- Drives one wheel axle of a duct crawler from a roller chain, ISO 04: pitch 6 mm, rollers 4 mm, 2.8 mm between inner plates.
- The motor's sprocket has 12 teeth and turns at 75 rpm; the wheel should turn at 60 rpm.
- Axle: 5.98 mm, with a collar whose face is the datum. Chain plane at 5.9 mm; flat, 2.5 mm from the axis and 6 mm long, centred at 12.9 mm, for an M4 set screw 5 mm long.
- A wheel hub of 16 mm diameter is clamped against the outboard end, at 16.9 mm.
- Inboard, a felt seal (12 mm outside, 8 mm inside) in a fixed plate must be kept pressed in. The plate's face is 0.1 mm behind the datum.
- Torque 0.65 N m, 1.9 N m at a stall.
- Dust and lint; no regular oiling.
- 480 a year.

The speeds settle the teeth: 12 x 75/60 = 15, on a pitch radius of 3/sin 12° = 14.4 mm. At a stall the chain then pulls with 1.9 N m / 14.4 mm = 132 N, the motor's 138 N less losses.

C45 stands up to dry chain rollers better than aluminium would. The blank is turned, the teeth are milled, and zinc keeps rust off. Teeth are 2.6 mm wide for the 2.8 mm chain, with tapered tips that lead the links on.

Inboard of the teeth a boss of 11 mm runs to the collar. Its end face presses on the felt but is smaller than the felt's 12 mm seat, so it can't rub on the plate.

Outboard, a 16 mm hub gives the wheel hub a full face to clamp on. It also leaves 5 mm of wall for the M4 set screw, which bears on the axle's flat. The clamped faces share the torque with that screw.

The part in CadQuery (millimetres):

```python
"""Axle sprocket."""

from math import cos, pi, radians, sin
import cadquery as cq

LEAD = 0.3  # lead-in chamfer of seats and spigots
BEARING_BORE = 6
SPROCKET_X, CHAIN_X, SET_SCREW_X, SPROCKET_END = 51.1, 57, 64, 68
CHAIN_PITCH = 6
AXLE_TEETH = 15
TOOTH_W, TOOTH_TIP, TOOTH_SEAT_R, TOOTH_TAPER = 2.6, 1.4, 2.1, 0.4
SPROCKET_BOSS_D, SPROCKET_HUB_D = 11, 16


def seat(d, start, end):
    """A fitted bore with its lead-in."""
    return [(d / 2, end), (d / 2, start + LEAD), (d / 2 + LEAD, start)]


def polar(radius, angle, centre=(0, 0)):
    return centre[0] + radius * cos(radians(angle)), centre[1] + radius * sin(radians(angle))


def pitch_radius(teeth):
    return CHAIN_PITCH / 2 / sin(pi / teeth)


def tooth_rim(teeth, middle):
    """The section of the toothed rim, from its near face over the tips to its far face."""
    radius, near, far = pitch_radius(teeth), middle - TOOTH_W / 2, middle + TOOTH_W / 2
    return [(radius, near), (radius + TOOTH_TIP, near + TOOTH_TAPER), (radius + TOOTH_TIP, far - TOOTH_TAPER), (radius, far)]


def sprocket_outline(teeth, start):
    rim, length, hub = tooth_rim(teeth, CHAIN_X - SPROCKET_X), SPROCKET_END - SPROCKET_X, SPROCKET_HUB_D / 2
    return [(SPROCKET_BOSS_D / 2, start), (SPROCKET_BOSS_D / 2, rim[0][1]), *rim, (hub, rim[-1][1]), (hub, length - 0.5), (hub - 0.5, length)]


def tooth_gap(teeth, middle):
    """A roller seat, with flanks that are struck from the neighbouring rollers."""
    radius, step, flank = pitch_radius(teeth), 360 / teeth, CHAIN_PITCH - TOOTH_SEAT_R
    neighbour, chord = polar(radius, step), 270 + step / 2
    root, knee, tip = (radius - TOOTH_SEAT_R, 0), polar(flank, chord, neighbour), polar(flank, chord + 45, neighbour)
    side = polar(flank, chord + 20, neighbour)
    other = lambda p: (p[0], -p[1])
    return (
        cq.Workplane("XY", origin=(0, 0, middle))
        .moveTo(*other(knee))
        .threePointArc(root, knee)
        .threePointArc(side, tip)
        .lineTo(*other(tip))
        .threePointArc(other(side), other(knee))
        .close()
        .extrude(TOOTH_W, both=True)
    )


def toothed(corners, teeth, middle):
    gap = tooth_gap(teeth, middle)
    wheel = cq.Workplane("XZ").polyline(corners).close().revolve(360, (0, 0, 0), (0, 1, 0))
    for i in range(teeth):
        wheel = wheel.cut(gap.rotate((0, 0, 0), (0, 0, 1), i * 360 / teeth))
    return wheel


teeth = AXLE_TEETH
start = 0

corners = [*sprocket_outline(teeth, start), *seat(BEARING_BORE, start, SPROCKET_END - SPROCKET_X)]
wheel = toothed(corners, teeth, CHAIN_X - SPROCKET_X)

set_screw = (
    cq.Workplane("YZ", origin=(0, 0, SET_SCREW_X - SPROCKET_X))
    .circle(4 / 2)
    .extrude(SPROCKET_HUB_D / 2)
)

result = wheel.cut(set_screw)
```
